Background: the car deck of a parking crane rests on two arms at eight points. At each point a short support carries one of the deck's lengthwise beams above a bolted foot.
- Below: a steel foot, 250 x 80 x 12 mm, with two M12 threads 200 mm apart along its length. The bolts come from below and end flush with its top.
- Above: the flat underside of a deck beam, 76 mm over the foot. It is either a box 100 mm wide, centred over the foot, or a channel 75 mm wide, whose back is only 25 mm from the foot's centre line. Either runs parallel to the foot's length.
- The support is fixed to both for good.
- Load: up to 20 kN straight down, when a car crosses the end of the deck.
- Wet, salty drips from cars.
- 160 a year.

This is a short strut, so a stub of box section stood on end is enough. S355 box of 100 x 60 x 5 mm is sawn to 76 mm, the height between foot and beam.

The steel area is about 1,440 mm², so 20 kN gives 14 MPa. The size comes from the neighbours instead. The 60 mm side fits on the 80 mm foot with 10 mm left on each edge for a weld. The 100 mm side runs along the foot and leaves 50 mm to the centre of each bolt thread.

Foot and beam close both ends when they are welded on, so an 8 mm vent is drilled in one wide side at half height. One stub suits both kinds of beam. Under the channel, one wide wall stands 5 mm out past the channel's back, so its weld lies on the wall's top edge. The other three walls, about 970 mm², still bear directly, at 21 MPa.

The stub is painted with the deck, which keeps the salt off its outside. An open vent would let salty water in, and up to 34 mm of it could stand below the hole with no way out, so the stub would rust from inside. The vent is therefore filled with polyurethane sealant once the welds have cooled, before the deck is painted.

The part in build123d (millimetres):

```python
"""Deck pad, upright along Z. The origin is at its middle, 38 mm above the foot; X runs along the foot."""

from build123d import *

X = Vector(1, 0, 0)
Y = Vector(0, 1, 0)
SINKING = (Align.CENTER, Align.CENTER, Align.MAX)
KEYS = {35: (10, 8, 5, 3.3), 50: (14, 9, 5.5, 3.8), 60: (18, 11, 7, 4.4), 90: (25, 14, 9, 5.4),
        100: (28, 16, 10, 6.4)}  # DIN 6885 by shaft: width, height, depth in the shaft, depth in the hub
VENT = 8  # in every hollow that welding shuts
ARM = (150, 200, 8)
ARM_Z = 1210
ARM_TOP = ARM_Z + ARM[1] / 2
DECK_TOP = 1610
EDGE = (200, 75, 6)
DECK_PAD = (100, 60, 5)
DECK_FOOT = (250, 80, 12)
PAD_H = DECK_TOP - EDGE[0] - ARM_TOP - 2 * DECK_FOOT[2]


def pointing(x, y, z, way):
    """A place with the piece's own Z along the way given."""
    return Location(Plane((x, y, z), x_dir=Y if way.X else X, z_dir=way))


def mirrored(half):
    """A whole outline from its right half."""
    return [*half, *((-x, y) for x, y in reversed(half) if x)]


def wall_holes(d, section, way, places):
    """Holes through the wall of a box section that looks along way; places: across that wall, and along the bar."""
    w, h, wall = section
    return [(d, (way.X * w / 2, u, z) if way.X else (u, way.Y * h / 2, z), way, wall) for u, z in places]


def vent(section):
    return wall_holes(VENT, section, -Y, [(0, 0)])


def keyway(shaft, z, length):
    """The floor of a DIN 6885 keyway on the +X side of a shaft."""
    width, _, depth, _ = KEYS[shaft]
    with BuildSketch(Plane.YZ.offset(shaft / 2 - depth)) as floor:
        with Locations((0, z)):
            SlotOverall(length, width, rotation=90)
    return floor.sketch


kind = "box"
size = DECK_PAD
length = PAD_H
holes = vent(DECK_PAD)  # filled with polyurethane sealant after welding, before painting
keyways = ()

with BuildPart() as piece:
    with BuildSketch(Plane.XY.offset(-length / 2)):
        if kind == "box":
            w, h, wall = size
            RectangleRounded(w, h, 2 * wall)
            RectangleRounded(w - 2 * wall, h - 2 * wall, wall, mode=Mode.SUBTRACT)
        elif kind == "angle":
            w, h, wall = size
            Polygon((0, 0), (w, 0), (w, wall), (wall, wall), (wall, h), (0, h), align=None)
        elif kind == "channel":
            w, h, wall = size
            Polygon(*mirrored([(w / 2, 0), (w / 2, h), (w / 2 - wall, h), (w / 2 - wall, wall)]), align=None)
        elif kind == "rect":
            Rectangle(*size)
        else:
            Circle(size[0] / 2)
            if kind == "tube":
                Circle(size[0] / 2 - size[1], mode=Mode.SUBTRACT)
    extrude(amount=length)
    for d, mouth, way, depth in holes:
        with Locations(pointing(*mouth, way)):
            Cylinder(d / 2, depth, align=SINKING, mode=Mode.SUBTRACT)
    for z, key in keyways:
        extrude(keyway(size[0], z, key), amount=size[0] / 2, mode=Mode.SUBTRACT)

result = piece.part
```
